- Carries the motor and the upper screw bearing of a pipette's drive, over its gears.
- Datum: screw axis; y backward, z up from the cone ends (mm).
- Below: a 1.2 retainer on a 2 mm chassis deck, top at z = 162.4. Support points (±9.2, 10.2) and (±7.7, −11.1). The deck has 2.13 locating holes at (9.2, 10.2) and (−7.7, −11.1), and passes 2.2 screws from below at the other two.
- Motor: 17 across, axis at y = 12.6, face at z = 176, 6 mm pilot, M2 threads at x = ±5. It arrives with its 4.6 pinion fitted.
- Bearing: 10 × 4, from z = 170.6. Above it a wave washer, 9.8 outside, pushes 25 N at 0.5 high.
- Lock nut: 6.4 over corners, turns above z = 174.6.
- Gear wheel: 22.1 across, teeth between z = 167 and 170. A gate pad on its top, 7.3 to 9.3 from the axis, turns with it and reaches z = 170.8.
- Sensor board: 9.6 wide, upright in front at y = −11 to −12, between the two front supports, up to z = 166.6.
- Tooth load at stall: 12 N mm / 1.8 mm = 6.7 N. The retainer pushes up on the supports with 80 N (estimate).
- 3,000 a year.

The gears mesh properly only if motor and screw stay 12.6 mm apart. The motor and the screw's upper end, just above the wheel, are located in this one piece, so the joint to the chassis adds little error.

It is moulded in glass-filled PBT. Posts and bearing seat all hang under one flat top face, on which the motor sits, so a plain two-part mould makes it.

The four posts are 4.3 mm across at the foot and pass the gear wheel with 0.2 mm to spare. Two end in 2 mm pegs that locate the cover in the deck; the other two are cored for thread-forming screws.

The bearing seat is 10.05 mm across, so the bearing can slide and the washer can take up its play. It is 4.5 mm deep: 4 for the bearing and 0.5 for the washer. The 8 mm hole above leaves a ledge for the washer and room for the lock nut to turn.

The motor's pilot fits a 6.1 mm hole, through which the 4.6 mm pinion passes already pressed on.

The model, in build123d:

```python
"""Gear cover."""

import math
from build123d import *

DRAFT = 0.6
PILOT_D = 1.8
BOSS_D = 4.6
PEG_D = 2
NUT_D = 12.6
UPPER_BEARING = (3, 10, 4, 5.2)
SEAT_PLAY = 0.05
WAVE_ROOM = 0.5
RETAINER_T = 1.2
DECK_Z = 161.2
UPPER_Z = 170.6
MOTOR_Z = 176
MODULE = 0.4
PINION_TEETH = 9
WHEEL_TEETH = 54
MOTOR_Y = MODULE * (PINION_TEETH + WHEEL_TEETH) / 2
MOTOR_D = 17
MOTOR_SCREW_X = 5
DECK_T = 2
POST_SCREWS = [(-9.2, 10.2), (7.7, -11.1)]
POST_PEGS = [(-x, y) for x, y in POST_SCREWS]
SENSOR_SIZE = (9.6, 27.6)
UNDER = (Align.CENTER, Align.CENTER, Align.MAX)


def level(z):
    return Plane.XY.offset(z)


def pillar(x, y, d, z0, z1, draft=DRAFT):
    """A round post or core pin along z, d across at z0 and widening toward z1."""
    length = abs(z1 - z0)
    return Solid.make_cone(d / 2, d / 2 + length * math.tan(math.radians(draft)), length, Plane((x, y, z0), x_dir=(1, 0, 0), z_dir=(0, 0, z1 - z0)))


def deck_outline(front=-NUT_D / 2 - 1.9):
    """Chassis deck, retainer and gear cover in plan: round the four posts, cut away in front for the sensor board."""
    Polygon(POST_SCREWS[0], POST_PEGS[1], POST_SCREWS[1], POST_PEGS[0], align=None)
    offset(amount=BOSS_D / 2 + 0.1)
    with Locations((0, front)):
        Trapezoid(SENSOR_SIZE[0] + 1.2, front + 14.2, 88, align=(Align.CENTER, Align.MAX), mode=Mode.SUBTRACT)


with BuildPart() as cover:
    with BuildSketch(level(MOTOR_Z)):
        deck_outline()
        with Locations((0, MOTOR_Y)):
            SlotOverall(MOTOR_D + 1, 11)
    extrude(amount=-DECK_T)
    add([pillar(x, y, BOSS_D - 0.3, DECK_Z + RETAINER_T, MOTOR_Z) for x, y in POST_SCREWS + POST_PEGS])
    add([Solid.make_cylinder(PEG_D / 2, DECK_T + RETAINER_T, Plane((x, y, DECK_Z - DECK_T))) for x, y in POST_PEGS])
    chamfer(cover.edges().group_by(Axis.Z)[0], 0.3)
    add(pillar(0, 0, UPPER_BEARING[1] + 3, UPPER_Z, MOTOR_Z))
    add(Solid.make_cylinder((UPPER_BEARING[1] + SEAT_PLAY) / 2, UPPER_BEARING[2] + WAVE_ROOM, level(UPPER_Z)), mode=Mode.SUBTRACT)
    add([pillar(x, y, PILOT_D - 0.1, DECK_Z + 8.5, DECK_Z) for x, y in POST_SCREWS], mode=Mode.SUBTRACT)
    for x, y, d in ((0, 0, 8), (0, MOTOR_Y, 6.1), (-MOTOR_SCREW_X, MOTOR_Y, 2.2), (MOTOR_SCREW_X, MOTOR_Y, 2.2)):
        with Locations((x, y, MOTOR_Z)):
            Cylinder(d / 2, DECK_T + 0.5, align=UNDER, mode=Mode.SUBTRACT)

result = cover.part
```
